An O-ring, 40 x 3.5 mm, seals a filter element on a plain 41 mm spigot, and this part holds the ring from behind. Zero is the inner side of the element's sheet-steel end cap; depths run into the element. The cap's centre is a 45 degree cone whose back narrows from 49.2 mm diameter at zero to 42.2 mm at 3.5 mm, where it forms the groove's first wall. The part is to be spot-welded to the flat of the cap outside that cone, within an 83 mm skirt. A core tube, 50.4 mm inside and 52 mm outside, then stands on it with up to 2,100 N, and epoxy is poured round the outside and must not reach the ring. Oil reaches 95 °C. Quantity: 30,000 a year.

The ring needs a floor and a second wall, and the core tube needs a flat seat. A shallow flanged cup gives all three, drawn from 0.6 mm galvanised strip, pierced and trimmed.

Its 47 mm bore leaves (47 - 41)/2 = 3 mm for the 3.5 mm cord, a squeeze of 14%. The cup is 8.1 mm deep, so the groove between its lip and the cone is 4.6 mm wide at its narrowest and the cord fills at most 70% of it. The lip's 41.8 mm hole clears the spigot by 0.4 mm a side.

The flange is 66 mm across, which leaves 7 mm outside the core tube. That gives the electrodes room and lets the epoxy seal over the joint. The 2 mm radius at the cup's entry sits against the back of the cone and centres the cup for welding. The core's load goes through the flange straight into the cap.

The part in CadQuery (millimetres):

```python
"""Seal holder."""

import cadquery as cq

SPIGOT_D, GLAND_D, GLAND_W = 41, 47, 4.6
OUTLET_BEND = 1.4
CONE_H = 3.5
HOLDER_D, HOLDER_T, HOLDER_BORE, HOLDER_H = 66, 0.6, SPIGOT_D + 0.8, CONE_H + GLAND_W

wall = GLAND_D / 2
outer_bend = OUTLET_BEND + HOLDER_T

holder = (
    cq.Workplane("XZ")
    # gland side, from the lip to the flange's rim
    .moveTo(HOLDER_BORE / 2, -HOLDER_H)
    .lineTo(wall - OUTLET_BEND, -HOLDER_H)
    .tangentArcPoint((OUTLET_BEND, OUTLET_BEND))
    .lineTo(wall, -outer_bend)
    .tangentArcPoint((outer_bend, outer_bend))
    .lineTo(HOLDER_D / 2, 0)
    # back, from the rim to the lip
    .lineTo(HOLDER_D / 2, -HOLDER_T)
    .lineTo(wall + outer_bend, -HOLDER_T)
    .tangentArcPoint((-OUTLET_BEND, -OUTLET_BEND))
    .lineTo(wall + HOLDER_T, -HOLDER_H + OUTLET_BEND)
    .tangentArcPoint((-outer_bend, -outer_bend))
    .lineTo(HOLDER_BORE / 2, -HOLDER_H - HOLDER_T)
    .close()
    .revolve(360, (0, 0), (0, 1))
)

result = holder
```
